The flight computers in our drone need a common base that isolates them from rotor vibration. The rotors turn at up to 3200 rpm. Design that base.

It stands on four rubber dampers, 15 mm in diameter and 15 high with M4 threads 6 deep, at ±84 across and ±58 along from its centre. On top it carries two flight computers, each 46 × 90, centred at ±45 across and 10 aft. A data link, 34 × 60, sits on the middle line 30 aft, and a satellite antenna, 38 in diameter, 45 forward. Together they weigh under 0.5 kg. They are held by hook-and-loop pads, so that they peel off for exchange, and need a flat surface.

The tray's walls stand at ±107, and circuit boards begin 100 aft. It is dry inside the nose. Thirty a year.

Half a kilogram on four dampers asks for very little strength. What matters is a flat, stiff top with nothing standing up under the boxes, so a plain plate does it: 3 mm 5052, cut by laser, with no bends.

The size is 190 × 140. That covers all four boxes and leaves 11 mm from the damper holes to the side edges, while 12 mm stays free to each wall for the plate to move. Corners have a radius of 12.

The four 4.5 mm holes lie outside the boxes' outlines, so the screw heads do not lift the pads. An M4 × 8 screw passes the 3 mm plate and enters the damper by 5 of its 6 mm, so it cannot bottom.

The plate weighs about 0.2 kg. That extra mass on the rubber lowers the frequency at which the dampers start to isolate, but not far enough. Plate and boxes make 0.7 kg, and even in soft rubber each damper has about 20 N/mm in compression, so on rubber the plate would resonate up and down near 54 Hz and be isolated only above 76 Hz. The rotors' top speed is 53 Hz: rubber dampers would magnify that shaking. The dampers' designer is therefore asked for gel mounts of at most 3 N/mm each, also 15 in diameter and 15 high, with the same M4 threads 6 deep. On these the plate resonates near 21 Hz and is isolated from 30 Hz, or 1800 rpm. The model below shows only the plate, whose four holes take the gel mounts' screws.

CAD program (FreeCAD, mm):

```python
"""Avionics plate."""

import FreeCAD as App
import Part
from FreeCAD import Vector

BOTH = (1, -1)
CLEAR = {3: 3.4, 4: 4.5, 5: 5.5, 6: 6.6, 8: 9, 10: 11}
SHEET = 3
PLATE = (190, 140)
PLATE_DAMPERS = (84, 58)  # M4 gel mounts, at most 3 N/mm each: rubber would resonate at the rotors' top speed


def drill(shape, places, d, depth, above=1):
    """Holes against the z axis of each place."""
    holes = [Part.makeCylinder(d / 2, depth + above, place + Vector(0, 0, above), Vector(0, 0, -1)) for place in places]
    return shape.cut(holes)


plate = Part.makeBox(*PLATE, SHEET, Vector(-PLATE[0] / 2, -PLATE[1] / 2, 0))
plate = plate.makeFillet(12, [e for e in plate.Edges if e.BoundBox.ZLength > SHEET / 2])
plate = drill(plate, [Vector(x * PLATE_DAMPERS[0], y * PLATE_DAMPERS[1], SHEET) for x in BOTH for y in BOTH], CLEAR[4], SHEET)

result = plate
Part.show(result)
```
